- Closes the underside of a mains-powered laboratory pump and comes off for service.
- Datum: x from mid-width, y rearward, z up from the bench.
- Front: it lies against the underside of a steel lip at z 11.5, with M3 threads at y -48, x ±40 and ±103.
- Rear: the case wall's inner face is at y 74.8 and its lower edge at z 11.5. M3 screws come through it from outside at z 19.5, x -95, -15 and 65, and need threads here. They also earth this cover, through serrated washers on bare steel outside.
- The space between the end walls is 226.6 wide.
- Two rear feet are fixed from below with M3 screws at (±103, 63). The pump weighs about 20 N.
- A mains inlet fills x 82 to 110 at the rear wall, from z 22.4 up.
- A circuit board with a buzzer hangs above (55, -26) and needs air.
- Liquid runs down the rear wall.
- 1,000 a year.

This is a cover with little load, so it is 1.5 mm aluminium 5052, laser-cut, bent once and powder-coated. At 225.4 mm wide it leaves 0.6 mm at each side for weld and powder.

The single flange stands inside the rear wall, so liquid running down the wall drips off outside the joint. It reaches z 25, which gives room for clinch nuts around the screws at z 19.5. To the right of x 78 it is cut down to z 20, because at full height it would run into the inlet.

The front edge lies under the lip, with 4 mm clearance holes for its threads. Holes of 4.2 mm take clinch nuts for the rear feet and the wall screws. The nuts are pressed in before coating and their threads masked, because the wall screws earth the base through them. Nine slots of 20 × 3 under the board let out sound and let in air. They face the bench, away from spills.

CAD program (CadQuery, mm):

```python
"""Base. Its flange stands inside the rear wall, so what runs down the wall drips off outside."""

import cadquery as cq

T = 1.2  # sheet steel
BASE_T, BASE_R = 1.5, 1.5  # aluminium sheet and its inside bend radius
WIDTH = 229
REAR_Y = 76
FOOT_H = 10
BOTTOM = FOOT_H + BASE_T
PANEL_Y = REAR_Y - T
WRAP_W = WIDTH - 2 * T
FEET_X, FEET_Y = 103, (-48, 63)
LIP_SCREWS_X = (-40, 40)
PANEL_SCREWS_X, PANEL_SCREWS_Z = (-95, -15, 65), 19.5  # through the rear wall into the base's flange
BASE_W, BASE_FRONT = WRAP_W - 1.2, -59  # room for weld and powder
FLANGE_TOP, NOTCH_X, NOTCH_TOP = 25, 78, 20  # the base's flange is lower under the inlet
VENTS_AT, VENTS, VENT_PITCH, VENT = (55, -26), 9, 7, (20, 3)  # in the base, under the board: for the buzzer and for air
M3_WIDE = 4
M3_CLINCH = 4.2

LIP_NUTS = [(x, FEET_Y[0]) for x in (-FEET_X, *LIP_SCREWS_X, FEET_X)]
REAR_FEET = [(x, FEET_Y[1]) for x in (-FEET_X, FEET_X)]

inner = PANEL_Y - BASE_T
base = (
    cq.Workplane("YZ")
    .polyline([(BASE_FRONT, FOOT_H), (PANEL_Y, FOOT_H), (PANEL_Y, FLANGE_TOP), (inner, FLANGE_TOP), (inner, BOTTOM), (BASE_FRONT, BOTTOM)])
    .close()
    .extrude(BASE_W / 2, both=True)
    .edges(cq.selectors.NearestToPointSelector((0, PANEL_Y, FOOT_H)))
    .fillet(BASE_R + BASE_T)
    .edges(cq.selectors.NearestToPointSelector((0, inner, BOTTOM)))
    .fillet(BASE_R)
)

floor_holes = (
    cq.Workplane("XY", origin=(0, 0, FOOT_H))
    .pushPoints(LIP_NUTS)
    .circle(M3_WIDE / 2)
    .pushPoints(REAR_FEET)
    .circle(M3_CLINCH / 2)
    .center(*VENTS_AT)
    .rarray(VENT_PITCH, VENT_PITCH, VENTS, 1)
    .slot2D(*VENT, angle=90)
    .extrude(BASE_T)
)

flange = cq.Workplane("XZ", origin=(0, PANEL_Y, 0))
flange_holes = (
    flange.pushPoints([(x, PANEL_SCREWS_Z) for x in PANEL_SCREWS_X])
    .circle(M3_CLINCH / 2)
    .extrude(BASE_T)
)
notch = (
    cq.Workplane("XZ", origin=(0, PANEL_Y, 0))
    .moveTo(NOTCH_X, NOTCH_TOP)
    .rect(BASE_W, FLANGE_TOP, centered=False)
    .extrude(BASE_T)
    .edges("|Y")
    .fillet(1)
)

result = base.cut(floor_holes).cut(flange_holes).cut(notch)
```
